The hose mast of a cleaning robot is bolted to the thin top of its lid, a flat 1.9 mm aluminium sheet, and the sheet needs backing from inside. From the mast's axis, six M6 bolts come through at x = −56, 0 and 56 mm, y = ±67 mm, and must find threads that let no water in; the flat of the lid ends at folds at y = ±151 mm, and a battery opening begins at x = −111 mm. The hose pulls with 50 N in any direction, 366 mm from the mast's axis and 150 mm above the lid, and 150 lids are made a year.

The point of pull is √(366² + 150²) = 396 mm from the mast's foot, so it tilts the mast with up to 50 × 0.396 = 20 N m. That is little for the bolts, but a wide 1.9 mm sheet would flex under it. The folds are the stiff lines of the lid, so the backing should reach from one to the other.

It is a 2.28 mm plate, 134 by 294 mm, which ends 4 mm short of each fold. It is the lid's own alloy, 5052, so the two can be welded and then coated together. Laser cutting gives the outline and every opening in one go.

Six 8.7 mm holes take closed self-clinching M6 nuts. Their blind ends stop water that follows the threads, and the bolts go in from above with nothing to hold inside. Water could still pass a bolt in the lid's own hole and creep out between lid and plate, so each bolt must be bedded in sealant where it goes through the lid.

Only the strips round the bolts and along the edges do much work. Three windows, one of 90 by 100 mm and two of 70 by 46, take out about 90 g. They leave side strips at least 22 mm wide.

CAD program (FreeCAD, mm):

```python
"""Lid doubler."""

import FreeCAD as App
import Part
from FreeCAD import Vector

SIDES = (-1, 1)
T_TUB = 2.28
CLINCH_HOLE = 8.7
MAST_BOLTS = [(x, s * 67) for x in (-56, 0, 56) for s in SIDES]
DOUBLER = (134, 294)


def pad(x, y, length, width, radius, t):
    """A plate with round corners, its middle at (x, y)."""
    box = Part.makeBox(length, width, t, Vector(x - length / 2, y - width / 2, 0))
    uprights = [e for e in box.Edges if abs(e.Vertexes[0].Z - e.Vertexes[1].Z) > t / 2]
    return box.makeFillet(radius, uprights)


def holes(points, d, span=(-1, 8)):
    """Plain holes along Z."""
    return [Part.makeCylinder(d / 2, span[1] - span[0], Vector(x, y, span[0])) for x, y in points]


def windows(middles, length, width, radius, t):
    """Oblong openings with round corners, through a plate that lies on XY."""
    return [pad(x, y, length, width, radius, t) for x, y in middles]


def make_lid_doubler():
    """Spans the lid from fold to fold under the mast"""
    part = pad(0, 0, *DOUBLER, 6, T_TUB)
    part = part.cut(windows([(0, 0)], 90, 100, 10, T_TUB))
    part = part.cut(windows([(0, s * 110) for s in SIDES], 70, 46, 10, T_TUB))
    part = part.cut(holes(MAST_BOLTS, CLINCH_HOLE))
    return part


result = make_lid_doubler()
Part.show(result)
```
